The right end of a picture light's hinge stands still on its arm, while the middle part turns on it through 110 degrees. The lamp's leads pass from one to the other inside.

Distances are from this part's inner shoulder, along the hinge axis.
- Middle part: 11.5 mm across, its face 0.2 mm away. It has a 7.5 mm bore whose floor is 6.8 mm from the shoulder.
- An M2 screw in the middle part, 4 mm from the shoulder, keeps the two together without clamping. Its tip ends 2.7 mm from the axis.
- Steel arm, 6 mm outside and 4 mm bore, enters square to the axis 7.5 mm outward and ends 2.4 mm from the axis.
- Leads in a 2.6 mm sleeve turn the corner at 4 mm radius. They are drawn through by hand from the outer end, which a pressed plug, 6.06 mm across and 4 mm long, then closes.
- Load: 20 N across the axis.
- Polished brass look; 20,000 needed yearly.

The part must be a bearing and a wire duct at once, so the bearing is a hollow spigot. It is turned in one piece from S355 steel, which can be brazed to the arm.

The spigot is 7.46 mm across, 0.04 mm under its bore, and 6.4 mm long, which leaves 0.4 mm before the bore's floor. A groove 2.4 mm wide and 5.1 mm across takes the M2 screw's tip with 0.15 mm under it, so the middle part turns freely but can't come off. Round the 3.5 mm duct that leaves a 0.8 mm wall.

The barrel is 11.5 mm across and 15 mm long. From its outer end a 6 mm bore runs 11 mm deep, giving the leads room to turn the corner, and then grips the plug. A drill-point funnel of 118 degrees leads from it into the duct. The duct's far mouth is rounded at 0.8 mm, because the sleeve twists there each time the head is turned.

CAD program (CadQuery, mm):

```python
"""Wire knuckle."""

import cadquery as cq

ARM_X = 18
SOCKET_D = 6.1
EDGE = 0.5
BARREL_D = 11.5
KNUCKLE_L = 15
SHOULDER_X = ARM_X - KNUCKLE_L / 2
JOURNAL_D, SPIGOT_D, WIRE_BORE = 7.5, 7.46, 3.5
WIRE_SPIGOT = 6.4
SOCKET_SEAT = 2.4  # from the hinge axis to the arm's end
BELL_R = 0.8
PLUG_BORE = 6
PLUG_BORE_DEPTH = 11
FUNNEL = 118
KEEPER_X = 6.5
GROOVE_D, GROOVE_W = 5.1, 2.4
KNUCKLE = [(BARREL_D / 2, 0), (BARREL_D / 2, KNUCKLE_L - EDGE), (BARREL_D / 2 - EDGE, KNUCKLE_L)]
SPIGOT = [(SPIGOT_D / 2 - 0.3, -WIRE_SPIGOT), (SPIGOT_D / 2, 0.3 - WIRE_SPIGOT), (SPIGOT_D / 2, 0)]

socket = (
    cq.Workplane("YZ", origin=(SOCKET_SEAT, 0, KNUCKLE_L / 2))
    .circle(SOCKET_D / 2)
    .extrude(BARREL_D)
)

knuckle = (
    cq.Workplane("XZ")
    .polyline([(0, -WIRE_SPIGOT), *SPIGOT, *KNUCKLE, (0, KNUCKLE_L)])
    .close()
    .revolve(360, (0, 0, 0), (0, 1, 0))
    .cut(socket)
    .faces(">Z")
    .workplane(origin=(0, 0, 0))
    .hole(PLUG_BORE, PLUG_BORE_DEPTH)
    .copyWorkplane(cq.Workplane("XY", origin=(0, 0, KNUCKLE_L - PLUG_BORE_DEPTH)))
    .pushPoints([(0, 0)])
    .cskHole(WIRE_BORE, PLUG_BORE, FUNNEL)
)

# The edge of the wire duct in the end face
knuckle = knuckle.faces("<Z").edges(cq.selectors.RadiusNthSelector(0)).fillet(BELL_R)

# The keeper screw's tip runs in this groove
groove = (
    cq.Workplane("XY", origin=(0, 0, KEEPER_X - SHOULDER_X))
    .circle(JOURNAL_D / 2)
    .circle(GROOVE_D / 2)
    .extrude(GROOVE_W / 2, both=True)
)

result = knuckle.cut(groove)
```
